The plastic cover of a drone is fixed through its skirt to a flat plate inside it, at six points. Each point needs a small block that joins the two. That makes 1,200 a year.

- The block stands on the plate's upper face, the datum for heights.
- The skirt's inner face leans inwards by 3° as it rises, and the block must support it flat.
- An M3 screw comes through the skirt, square to it, 5 mm above the plate.
- Two M3 screws come up through the plate, 13 mm apart and 7.9 mm behind the foot of the skirt's inner face. They reach 7 mm above the plate.
- The cover weighs about 0.35 kg. At 7.5 times its weight in a hard landing, each point takes about 4 N.
- The cover comes off often for service. Rain reaches the block.

With only 4 N to carry, the screws set the size. The cover is removed often, so the threads should be in metal; I use 6061-T6, sawn from flat bar. One saw cut at 3° makes the face that the skirt lies on, and no milling is needed.

The block is 20 mm wide, 10 mm high and 12.9 mm deep at its foot. The height gives the two screws from below their full 7 mm of thread. The cover's screw enters at mid-height, on the centre line, between those two. With centres 6.5 mm apart, 3.5 mm of metal remains between the M3 holes. All three holes go right through, so there are no blind threads to tap. The screws from below end 3 mm short of the top, though, and leave a cup above each tip that would hold rain; a dab of sealant fills it at assembly.

CAD program (FreeCAD, mm):

```python
"""Canopy lug: the block between cover and plate. The plate's upper face lies at z = -27, and x points out through the skirt."""

import FreeCAD as App
import Part
from FreeCAD import Vector
from math import cos, radians, sin, tan

RIM_Z = -29.5
CANOPY_WALL = 2
CANOPY_DRAFT = 3
LUG_W = 20
LUG_DEPTH = 13
LUG_H = 10
LUG_FOOT = 8
LUG_PITCH = 13
PLATE_Z = 27
SIDES = (-1, 1)

draft = radians(CANOPY_DRAFT)
skirt_up = Vector(-sin(draft), 0, cos(draft))
skirt_in = Vector(-cos(draft), 0, -sin(draft))

RIM_SCREW = Vector(0, 0, RIM_Z) + skirt_up * (LUG_H / 2 - PLATE_Z - RIM_Z)
LUG_SCREWS = [Vector(-CANOPY_WALL - LUG_FOOT, side * LUG_PITCH / 2, 0) for side in SIDES]

face = -CANOPY_WALL - (-PLATE_Z - RIM_Z) * tan(draft)
back = -CANOPY_WALL - LUG_DEPTH
top = face - LUG_H * tan(draft)
points = [(back, -PLATE_Z), (face, -PLATE_Z), (top, LUG_H - PLATE_Z), (back, LUG_H - PLATE_Z)]
outline = Part.makePolygon([Vector(x, -LUG_W / 2, z) for x, z in points + points[:1]])
lug = Part.Face(outline).extrude(Vector(0, LUG_W, 0))

holes = [Part.makeCylinder(3 / 2, 20, RIM_SCREW, skirt_in)]
holes += [Part.makeCylinder(3 / 2, 40, p, Vector(0, 0, -1)) for p in LUG_SCREWS]
lug = lug.cut(holes)

result = lug
Part.show(result)
```
